A toy drone's circuit board carries its motion sensor, so it must not be shaken by the drives. Each of its four corners is held between two of these pieces, one below and one above.

- Board: about 5 g with its parts, 0.8 mm thick, 3.8 mm corner holes.
- A spigot, 2.7 mm across at its tip and 2.83 mm at its foot, passes through each hole. The board must not touch it.
- Space between board and seat: 2.7 mm, on each side. The seats are 5 mm across or slightly more.
- Rotors turn at up to 95 Hz; motors at 440 Hz in hover and 570 Hz at full throttle. The board's own frequency should lie between rotors and motors.
- Assembled by hand; 800,000 a year.

Soft silicone suits this: it is springy, damps a little and keeps its softness in the cold. It is 10 Shore A; 20 Shore A would be too hard, as the stiffness shows.

The ring is 5 mm across and 3 mm thick, so the 2.7 mm space squeezes it by a tenth and the board never rattles. The 2.8 mm bore slips over the spigot and stretches by 0.03 mm at its foot. A 3.8 mm neck stands 0.25 mm proud and enters the board's hole, which centres the board clear of the spigot.

Stiffness: with a modulus of about 0.4 MPa, 0.4 x 13.5 mm² / 3 mm = 1.8 N/mm a ring, so eight give 14 N/mm. With 5 g the board rings at roughly 270 Hz, to be tested. That lies between rotors and motors. It isolates only in part: 1 / ((440 / 270)² - 1) = 0.6 of the motors' shake gets through in hover, and 1 / ((570 / 270)² - 1) = 0.3 at full throttle. This too is to be tested. At 20 Shore A, with about 0.7 MPa, the board would ring at roughly 350 Hz and amplify the motors' shake in hover: 1 / ((440 / 350)² - 1) = 1.7 times.

The same ring serves above and below, so one mould does for all. It parts round the middle.

The model, in CadQuery:

```python
"""Damping ring. Soft silicone, 10 Shore A; its neck goes half way into the board's hole."""

import cadquery as cq

BOSS = 2.8
BOARD_T = 0.8
BOARD_HOLE = 3.8
DAMPER_D = 5
DAMPER_T = 3
DAMPER_SQUEEZE = 0.3

neck = (
    cq.Workplane("XY")
    .circle(BOARD_HOLE / 2)
    .extrude(DAMPER_T + (BOARD_T - DAMPER_SQUEEZE) / 2)
)

ring = (
    cq.Workplane("XY")
    .circle(DAMPER_D / 2)
    .extrude(DAMPER_T)
    .faces("<Z")
    .edges()
    .fillet(0.5)
    .union(neck)
    .faces(">Z")
    .workplane()
    .hole(BOSS)
)

result = ring
```
